A wheel truck under a gantry has to slide 4 mm either way across its rail. This piece is the fixed surface above it.

Take the rail's vertical middle plane as datum. The gantry's 10 mm end plate stands from 29 to 39 mm inboard of it, with a downward-open notch 35.6 mm wide; the one over the front truck is open at its front too. The piece sits in that notch, against its top, and reaches out over the truck.

Below it lies a 2 mm PTFE liner, 64 across and 32 along the rail, which moves with the truck. Two shoulder screws rise from the truck, 16 mm either side of its middle. Their shoulders are 6 mm in diameter and 8 mm long, and their 10 mm heads must hang on this piece when the gantry is lifted, yet stay free in use.

The truck pushes up with at most 206 N. We build 120 a year.

The piece is a short cantilever, loaded up to 33 mm from the end plate's face when the truck has slid outward. I make it 74 x 35 x 5 from S235. At the weld the stress is 206 x 33 / (35 x 5² / 6) = 47 MPa, and 5 mm plate is enough.

The thickness also sets the screws' freedom. Plate and liner make 7 mm under an 8 mm shoulder, so the heads stand 1 mm clear in use and catch the plate only when the gantry is lifted.

Two slots, 14 x 6.25, let the 6 mm shoulders travel 4 mm each way with 0.25 mm of play across. Their ends are the stops. The 10 mm heads can't pass through.

The width of 35 mm fits the notch with 0.6 mm to spare, and 8 mm of the length lies under the end plate for the weld. The laser cuts outline and slots in one go.

CAD program (build123d, mm):

```python
"""Block pad. Welded in the right end plate's notch. Its slots are masked for coating, and greased"""

from build123d import *

PLATE = 5
BLOCK = 35
BLOCK_TIP = 4
GAUGE_FLOAT = 4
PAD = (BLOCK_TIP + 2 * BLOCK, BLOCK, PLATE)
SHOULDER = (6, 8)
SHOULDER_SPREAD = 32
SHOULDER_PLAY = 0.25
SIDES = (-1, 1)
CUT = Mode.SUBTRACT
SHOULDER_AT = [(s * SHOULDER_SPREAD / 2, 0) for s in SIDES]

with BuildPart() as part:
    with BuildSketch():
        RectangleRounded(*PAD[:2], 2)
        with Locations(SHOULDER_AT):
            SlotOverall(SHOULDER[0] + 2 * GAUGE_FLOAT, SHOULDER[0] + SHOULDER_PLAY, mode=CUT)
    extrude(amount=PAD[2])

result = part.part
```
